- Outermost slat of a low shelf; it has to pass round two table legs. 4,000 a year.
- Datum: centre of the slat's underside, x along the table, y toward the shelf's middle.
- Legs occupy x = 517.5 to 577.5 at both ends, and y = -69 to -19.
- Below it, a shelf rail with its top face from y = -44 to -19 runs between the legs. The slat is glued to it.
- Three battens, 18 mm thick, at x = -450, 0 and 450, each have a screw hole at y = 22 for a 3.5 x 30 mm screw from below. End rails at x = ±547.5 support the ends.
- The next slat's edge is at y = 46.5.
- Load: a 25 kg bag between battens.
- Outdoors, so the wood will swell and shrink.

I take oiled acacia, 1,155 x 88 x 15 mm. Its outer edge then lines up with the rail's, and 2.5 mm is left to the next slat for swelling.

Each end has a notch round the leg, open to the end and the outer edge, with 1 mm of play on both of the leg's faces. The router leaves a 3 mm radius in the corner, which still clears the leg's eased edge and avoids a sharp corner where a split could start. Beside the leg 62 mm of width remains, resting on the end rail.

The glue on the rail holds the outer edge, so a single row of screws at y = 22 is enough. Their 2.5 mm pilots are 12.5 mm deep, and the screw tips stop 3 mm below the top face. With the outer edge fixed, the slat swells inward into the gap.

A bag between battens gives 250 x 450 / 4 / 3,300 = 8.5 MPa.

The part in CadQuery (millimetres):

```python
"""Notched slat. The origin is the middle of its thickness: the brief's datum, on the underside, lies at z = -7.5."""

import cadquery as cq

EASE = 1.5  # radius on the edges of the wood
ROOM = 1
PILOT = 2.5
SLAT_SCREW = 30
SLAT_T = 15
BATTEN_T = 18
SLAT_SCREW_YS = (-22, 22)
SLAT_PILOT_DEPTH = SLAT_SCREW - BATTEN_T + ROOM / 2
FRAME_L = 1155
FRAME_D = 500
LEG_W = 60
LEG_D = 50
SPAN, END_SPAN = FRAME_L - 2 * LEG_W, FRAME_D - 2 * LEG_D
SLAT_W = 88
SLAT_GAP = 2.5
SLAT_YS = [i * (SLAT_W + SLAT_GAP) for i in range(-2, 3)]
NOTCH_PLAY, NOTCH_R = 1, 3  # round the legs
NOTCH_X, NOTCH_Y = SPAN / 2 - NOTCH_PLAY, SLAT_YS[-1] - END_SPAN / 2 + NOTCH_PLAY
BATTEN_XS = (-450, 0, 450)
ENDS = (-1, 1)


def board(length, width, height):
    """Moulded stock along x, with eased edges."""
    return cq.Workplane("XY").box(length, width, height).edges("|X").fillet(EASE)


def shelf_slat(screw_ys):
    pilots = (
        cq.Workplane("XY", origin=(0, 0, -SLAT_T / 2))
        .pushPoints([(x, y) for x in BATTEN_XS for y in screw_ys])
        .circle(PILOT / 2)
        .extrude(SLAT_PILOT_DEPTH)
    )
    return board(FRAME_L, SLAT_W, SLAT_T).cut(pilots)


notches = (
    cq.Workplane("XY")
    .pushPoints([(end * (NOTCH_X + LEG_W), NOTCH_Y - LEG_D / 2) for end in ENDS])
    .rect(2 * LEG_W, LEG_D)
    .extrude(SLAT_T, both=True)
    .edges("|Z")
    .fillet(NOTCH_R)
)
slat = shelf_slat(SLAT_SCREW_YS[1:]).cut(notches)

result = slat
```
